Design the rigid shell that joins a finger prosthesis to one wearer's stump. Datum: the finger's hinge axis, with distances toward the hand.

- Lined stump: about 16 × 19 mm at 24 mm, 23 × 22 at 41 and 31 × 30 at 55. The lining ends flat at 18.4 mm.
- Steel mount, to be bonded in from the hand's side: an 8.8 mm square box from 8.2 to 18.4 mm, with an 11.4 mm square plate, 0.8 mm thick, at its back. Two tabs, 5.4 mm wide, slope out from the box's back and palm sides at 13.2 mm. Their outer faces stand 9.1 mm from the mount's axis at 18 mm, and 10.4 mm at their ends, at 28.4 mm. That axis lies 1.3 mm toward the back from the hinge.
- The digit's 8.4 × 5.8 mm shank meets the mount from the front and must not bear on the shell.

The mount brings in 7.1 N m. The soft liner must stay put in use yet come out by hand. Sweat and daily washing. 300 a year, no two alike.

No two are alike, so a mould is out of the question. I print the shell in PA12 by laser sintering, which also makes undercuts free.

The moment reaches the shell as push and pull in the two tabs, some 18 mm apart: 7.1 / 0.018 = 394 N each. So the back and palm walls grow from 1.5 mm at the brim to 3.9 mm round the mount, measured from skin to liner. The sides need only 2.4 mm. The mount's bed is cut out of this depth: it leaves about 1 to 2 mm of nylon outside the tabs, and 0.85 mm at the thinnest round the box's mouth. The bed leaves 0.15 mm for resin round box and tabs, and undercut keys let the resin lock in by shape as well as by bond.

The collar's opening is 9.4 × 6.8 mm, which clears the shank by 0.5 mm a side, so the steel carries the load. A gap of 0.15 mm could close, since sintering holds only some ±0.3 mm. An opening 0.3 mm too narrow takes 0.15 mm a side, and in a bed 0.3 mm too wide the mount can sit 0.15 + 0.15 = 0.3 mm off. That makes 0.45 mm, so the shank still stands clear by 0.05 mm, with no filing against the mount's seat. At the sides a ledge 1 mm wide stops the mount. At back and palm the opening leaves a lip of 0.7 mm, about the least that sintering prints, but it carries nothing. Resin can creep out there, and must be wiped off through the opening before it sets, or it would bridge the gap. The bed can come out 0.3 mm too narrow as well, and then its 0.15 mm a side is gone: the mount binds and the resin has no room. So the mount must first be tried in dry, and the bed scraped until it drops home with play all round.

For the liner I cut a window about 30 mm long on the thumb side and two shallow grooves in the wall opposite. A soft pad and ribs can spring into these and pull out again. The brim's outer edge is rounded by 0.5 mm; the inner one lies against the liner.

The part in FreeCAD (millimetres):

```python
"""Socket. The origin lies on the hinge axis; the hand is toward -x, the palm toward +y and the thumb toward +z."""

import math
import FreeCAD as App
import Part
from FreeCAD import Vector

LEAD_IN = 0.15
TONGUE = 5.8
BACK_Y = -5.5
SHANK_DEPTH = 8.4
BOX_X, BOX_FLOOR_X = -8.2, -16  # mouth and floor of the mount's box
SHANK_Y = BACK_Y + SHANK_DEPTH / 2
SOCKET = [(-65, -16.4, 21.4, 18, 1.5, 1.5), (-61, -16.3, 20.6, 17.6, 1.5, 1.5), (-55, -15.8, 18.7, 16.5, 1.5, 1.5), (-49, -14.3, 15.5, 14.1, 1.5, 1.5),
          (-41, -14.1, 13.1, 12.9, 1.9, 1.7), (-32, -14.1, 12, 12.6, 3, 2.1), (-24, -13.6, 10.6, 11.9, 3.9, 2.3), (-19, -12.1, 9.3, 10.8, 3.9, 2.4),
          (-15.5, -10.3, 7.7, 9.5, 3.9, 2.4), (-13.2, -8.2, 5.6, 7.3, 3.9, 2.4), (-11.4, -5.2, 2.6, 4.1, 3.9, 2.4)]
FULLNESS = 2.4  # 2 would be an ellipse
BRIM = [(-62.5, -19), (-57.2, -12), (-56, -5), (-57, 4), (-57, 11), (-54.2, 18), (-50, 24)]  # trim line, seen along z
BRIM_R = 0.5
COLLAR_X, COLLAR_DEPTH, COLLAR_WIDTH = -6.9, 10.8, 11.2
COLLAR_R = 0.5
COLLAR_PLAY = 1  # the mount takes both twist and bending; sintering and the mount's bed can use up 0.45 a side
COLLAR_BLEND = 0.8
SCALLOP_X, SCALLOP_D = -9.9, 6.6
WINDOW = [(4, -49.6, -21.4, -7, 3.1, 2, 4.2), (17, -49.6, -17.9, -15.7, 10.1, 5.4, 9.6)]
WINDOW_R = 0.6
RIBS_X, RIB_LENGTH, RIB_WIDTH, RIB_R = (-26, -32), 14, 3, 1.2  # they key into the socket's far side, opposite the pad
MOUNT_SIDE, MOUNT_R = 11.4, 1.5
MOUNT_T, PLATE_T, PLATE_ROOT_R = 2.4, 0.8, 1.1  # the box's floor, and the plate round the box
BOX_SIDE = 8.8  # its mouth stops on a ledge in the collar
MOUNT_BACK_X = BOX_FLOOR_X - MOUNT_T
TAB = [(-13.2, BOX_SIDE / 2), (-18, 9.1), (-28.4, 10.4), (-28.4, 9.6), (MOUNT_BACK_X, 7.4)]
TAB_KNEE_R = 5
TAB_WIDTH = 5.4
BED_PLAY = 0.15  # round box, plate and tabs
BED_KEYS = [(-20.5, -23.5, 10), (-25.5, -28.5, 10)]  # (from x, to x, width)
KEY_WALL, RIB_WALL = 1.7, 1.2  # of the socket behind the keys and behind the liner's ribs
ROOM_CHAMFER = 0.9  # round the end of the liner's room


def rounded_outline(corners):
    """A closed wire round the given corners, each a point and its radius."""
    bends = []
    for i, (point, radius) in enumerate(corners):
        back = (corners[i - 1][0] - point).normalize()
        ahead = (corners[(i + 1) % len(corners)][0] - point).normalize()
        half = back.getAngle(ahead) / 2
        middle = point + (back + ahead).normalize() * (radius / math.sin(half) - radius)
        reach = radius / math.tan(half)
        bends.append((point + back * reach, middle, point + ahead * reach, radius))
    edges = []
    for (start, middle, end, radius), following in zip(bends, bends[1:] + bends[:1]):
        if radius:
            edges.append(Part.Arc(start, middle, end).toShape())
        edges.append(Part.LineSegment(end, following[0]).toShape())
    return Part.Wire(edges)


def rounded_block(size, centre, axis, radius):
    """A block about its centre, with its edges along the axis rounded."""
    block = Part.makeBox(size.x, size.y, size.z, centre - size * 0.5)
    return block.makeFillet(radius, [e for e in block.Edges if abs(e.tangentAt(e.FirstParameter).dot(axis)) > 0.9])


def mount_prism(half, reach):
    """Half an outline of (x, y, radius), mirrored about the mount's middle and extruded by reach to both sides."""
    whole = [*half, *[(x, -y, r) for x, y, r in reversed(half)]]
    wire = rounded_outline([(Vector(x, SHANK_Y + y, -reach), r) for x, y, r in whole])
    return Part.Face(wire).extrude(Vector(0, 0, 2 * reach))


def smooth(rows, count):
    """Rows at even steps on curves that pass through the given rows and never overshoot them."""
    steps = [math.hypot(b[0] - a[0], b[1] - a[1], (b[3] - a[3]) * 0.7) for a, b in zip(rows, rows[1:])]
    rates = [[(v - u) / h for u, v in zip(a, b)] for a, b, h in zip(rows, rows[1:], steps)]
    slopes = [rates[0], *([2 * p * q / (p + q) if p * q > 0 else 0 for p, q in zip(a, b)] for a, b in zip(rates, rates[1:])), rates[-1]]
    out = []
    for i in range(count):
        s, k = i * sum(steps) / (count - 1), 0
        while k < len(steps) - 1 and s > steps[k]:
            s, k = s - steps[k], k + 1
        t, h = s / steps[k], steps[k]
        out.append([(1 + 2 * t) * (1 - t) ** 2 * a + t * (1 - t) ** 2 * h * p + t * t * (3 - 2 * t) * b + t * t * (t - 1) * h * q
                    for a, b, p, q in zip(rows[k], rows[k + 1], slopes[k], slopes[k + 1])])
    return out


def socket_form(walls=0, inset=0.0, end_x=SOCKET[-1][0]):
    """The socket's skin, or the form that lies so many walls and a further inset inside it, up to end_x."""
    fine = smooth(SOCKET, 120)
    rows = []
    for before, row, after in zip([fine[0], *fine], fine, [*fine[1:], fine[-1]]):
        back, palm, side = ((walls * row[wall] + inset) * math.hypot(1, (after[i] - before[i]) / (after[0] - before[0])) for i, wall in ((1, 4), (2, 4), (3, 5)))
        rows.append((row[0], row[1] + back, row[2] - palm, row[3] - side))
    rows = [row for row in rows if row[0] < end_x + 0.01]
    rows[-1] = (end_x, *rows[-1][1:])
    turns = [math.radians(-90 + 15 * k) for k in range(24)]
    reach = [(abs(math.cos(t)) ** FULLNESS + abs(math.sin(t)) ** FULLNESS) ** (-1 / FULLNESS) for t in turns]
    sections = []
    for x, back, palm, side in smooth(rows, 18):
        points = [Vector(x, (back + palm) / 2 + (palm - back) / 2 * r * math.cos(t), side * r * math.sin(t)) for t, r in zip(turns, reach)]
        curve = Part.BSplineCurve()
        curve.interpolate(Points=points, PeriodicFlag=True, Parameters=[float(k) for k in range(25)])
        sections.append(Part.Wire([curve.toShape()]))
    return Part.makeLoft(sections, True, False, False, 8)


def behind_brim():
    """All that lies on the hand's side of the trim line."""
    points = [Vector(x, y, -40) for x, y in BRIM]
    trim = Part.BSplineCurve()
    trim.interpolate(Points=points)
    rest = Part.makePolygon([points[-1], Vector(BRIM[-1][0], 40, -40), Vector(-110, 40, -40), Vector(-110, -40, -40),
                             Vector(BRIM[0][0], -40, -40), points[0]])
    return Part.Face(Part.Wire([trim.toShape(), *rest.Edges])).extrude(Vector(0, 0, 80))


def window_form():
    """The window's opening; it widens outward so that its walls stand square to the skin."""
    outlines = []
    for z, x0, x1, y0, y1, r0, r1 in WINDOW:
        outlines.append(rounded_outline([(Vector(x0, y0, z), r0), (Vector(x1, y0, z), r1), (Vector(x1, y1, z), r1), (Vector(x0, y1, z), r0)]))
    return Part.makeLoft(outlines, True, True)


def box_outline(grow=0.0):
    """Half of the mount's box and plate seen along z, as (x, y, radius); y is taken from the mount's middle."""
    plate_x = MOUNT_BACK_X + PLATE_T + grow
    return [(BOX_X, BOX_SIDE / 2 + grow, 0), (plate_x, BOX_SIDE / 2 + grow, PLATE_ROOT_R),
            (plate_x, MOUNT_SIDE / 2 + grow, 0), (MOUNT_BACK_X, MOUNT_SIDE / 2 + grow, 0)]


def room_form():
    # The room for the liner; it ends on the back of the mount
    room = socket_form(1, end_x=MOUNT_BACK_X)
    end = max(room.Faces, key=lambda f: f.CenterOfMass.x)
    return room.makeChamfer(ROOM_CHAMFER, end.Edges)


def bed_form():
    # The room for the mount and its epoxy
    form = socket_form(inset=KEY_WALL, end_x=BOX_FLOOR_X)
    keys = []
    for x0, x1, width in BED_KEYS:
        key = rounded_block(Vector(x0 - x1, 40, width), Vector((x0 + x1) / 2, 0, 0), Vector(0, 1, 0), BRIM_R)
        keys.append(key.common(form))
    box = mount_prism(box_outline(BED_PLAY), BOX_SIDE / 2 + BED_PLAY)
    plate_side = MOUNT_SIDE + 2 * BED_PLAY
    plate = rounded_block(Vector(6, plate_side, plate_side), Vector(MOUNT_BACK_X + PLATE_T + BED_PLAY - 3, SHANK_Y, 0),
                          Vector(1, 0, 0), MOUNT_R + BED_PLAY)
    # Grooves for the tabs, running out toward the brim
    half = [(x, y + BED_PLAY, r) for (x, y), r in zip((*TAB[:3], (BRIM[0][0], TAB[2][1])), (0, TAB_KNEE_R, 0, 0))]
    grooves = mount_prism(half, TAB_WIDTH / 2 + BED_PLAY)
    return box.fuse(plate).fuse(grooves).removeSplitter().multiFuse(keys)


def ribs_form():
    # The liner's ribs and their grooves in the socket
    form = socket_form(inset=RIB_WALL, end_x=BOX_FLOOR_X)
    ribs = [rounded_block(Vector(RIB_WIDTH, RIB_LENGTH, 20), Vector(x, SHANK_Y, -10), Vector(0, 0, 1), RIB_R) for x in RIBS_X]
    return Part.makeCompound([rib.common(form) for rib in ribs])


socket = socket_form().cut(behind_brim()).cut(room_form())
socket = socket.makeFillet(BRIM_R, [max(socket.Edges, key=lambda e: e.Length)])

# Window on the thumb side; the far side is plain outside and gets the liner's grooves inside
socket = socket.cut(window_form())
skin = max(socket.Faces, key=lambda f: f.Area)
socket = socket.makeFillet(WINDOW_R, [e for e in skin.Edges if e.BoundBox.ZMin > WINDOW[0][0]])

# Collar
collar = rounded_block(Vector(COLLAR_X - BOX_FLOOR_X, COLLAR_DEPTH, COLLAR_WIDTH), Vector((COLLAR_X + BOX_FLOOR_X) / 2, SHANK_Y, 0),
                       Vector(1, 0, 0), COLLAR_R)
collar = collar.makeFillet(COLLAR_R - 0.1, max(collar.Faces, key=lambda f: f.CenterOfMass.x).Edges)
socket = socket.fuse(collar)
skin = max(socket.Faces, key=lambda f: f.Area)
socket = socket.makeFillet(COLLAR_BLEND, [e for e in skin.Edges if e.BoundBox.XMin > BOX_FLOOR_X])

# Scallop behind the collar's back
scallop = Part.makeCylinder(SCALLOP_D / 2, 5, Vector(SCALLOP_X, SHANK_Y - COLLAR_DEPTH / 2, 0), Vector(0, -1, 0))
scallop = scallop.makeFillet(COLLAR_R, max(scallop.Faces, key=lambda f: f.CenterOfMass.y).Edges)
socket = socket.cut(scallop).removeSplitter()

# Opening for the digit's shank; it is deeper than the box's bed, so it ends at the box's mouth and spares the wall there
depth, width = SHANK_DEPTH + COLLAR_PLAY, TONGUE + COLLAR_PLAY
socket = socket.cut(Part.makeBox(COLLAR_X - BOX_X, depth, width, Vector(BOX_X, SHANK_Y - depth / 2, -width / 2)))
rim = max(socket.Faces, key=lambda f: f.CenterOfMass.x)
socket = socket.makeChamfer(LEAD_IN, min(rim.Wires, key=lambda w: w.Length).Edges)
socket = socket.cut(bed_form())
socket = socket.cut(ribs_form())

result = socket
Part.show(result)
```
